When a tine of an excavator's root rake is knocked sideways, it bends where it leaves the cross tube above it. This piece props the right-hand side of the tine from the tube's underside.

Datum: the corner where the tine's side meets the tube's underside.
- The tine is 16 mm thick and about 135 mm deep there. Its side stands square to the tube's length.
- The prop runs down the middle of the tine. That line is 22° off square to the tube's underside, within the plane of the tine.
- An 8 mm fillet already fills the corner.
- Load: 5 kN sideways at the tine's tip, 258 mm away along the tine.
- The gap to the next tine is 246 mm, with a similar prop on the far side, and 100 mm clods must still fall through. Stay within 60 mm of the tine.
- Stony soil; 600 a year.

The blow makes 5 kN × 258 mm = 1.3 kNm at the tube. A triangular plate turns that into a push on the tube's underside, roughly 43 mm from the tine's middle: 30 kN over 30 × 16 mm, or 63 MPa. S355 is ample, so I cut it by laser from 16 mm plate.

It is 130 mm long and 50 mm wide at the tube, which stays inside the 60 mm allowed. It narrows to a blunt 16 mm end, because a sharp point would burn away in welding.

The 20 mm clip at the corner is there for the fillet. The end against the tube is ground to a 22° bevel, so it seats flat instead of on one edge. That bevel makes the piece handed.

On the plate's shorter face the bevel takes 6.5 mm of the clip. A 15 mm clip would leave 7.9 mm there, square to the tube, for an 8 mm fillet, so the plate would ride on the weld. The 20 mm clip leaves 12.5 mm.

The model, in FreeCAD:

```python
"""Right gusset. The edge along x stands on the tine, the bevelled edge along y under the tube.

The corner between tine and tube runs through (0, 0, -8) and crosses the plate's mid-thickness at x = 3.2.
"""

import math

import FreeCAD as App
import Part
from FreeCAD import Vector

PLATE_T = 16                    # tine and gusset
LOWER_TILT = 26
BRACE_ANGLE = 48
GUSSET_L, GUSSET_W, GUSSET_END_W = 130, 50, 16
GUSSET_BEVEL = BRACE_ANGLE - LOWER_TILT         # seats the gusset flat under the tube
GUSSET_CLIP = 20                # clears the tube's weld, even on the plate's shorter face

profile = [
    (GUSSET_CLIP, 0),
    (GUSSET_L, 0),
    (GUSSET_L, GUSSET_END_W),
    (0, GUSSET_W),
    (0, GUSSET_CLIP),
]
points = [Vector(x, y, -PLATE_T / 2) for x, y in profile]
gusset = Part.Face(Part.makePolygon(points + points[:1])).extrude(Vector(0, 0, PLATE_T))

bevel_run = PLATE_T * math.tan(math.radians(GUSSET_BEVEL))
points = [
    Vector(0, -2 * GUSSET_W, -PLATE_T / 2),
    Vector(bevel_run, -2 * GUSSET_W, PLATE_T / 2),
    Vector(0, -2 * GUSSET_W, PLATE_T / 2),
]
bevel = Part.Face(Part.makePolygon(points + points[:1])).extrude(Vector(0, 4 * GUSSET_W, 0))

result = gusset.cut(bevel)
Part.show(result)
```
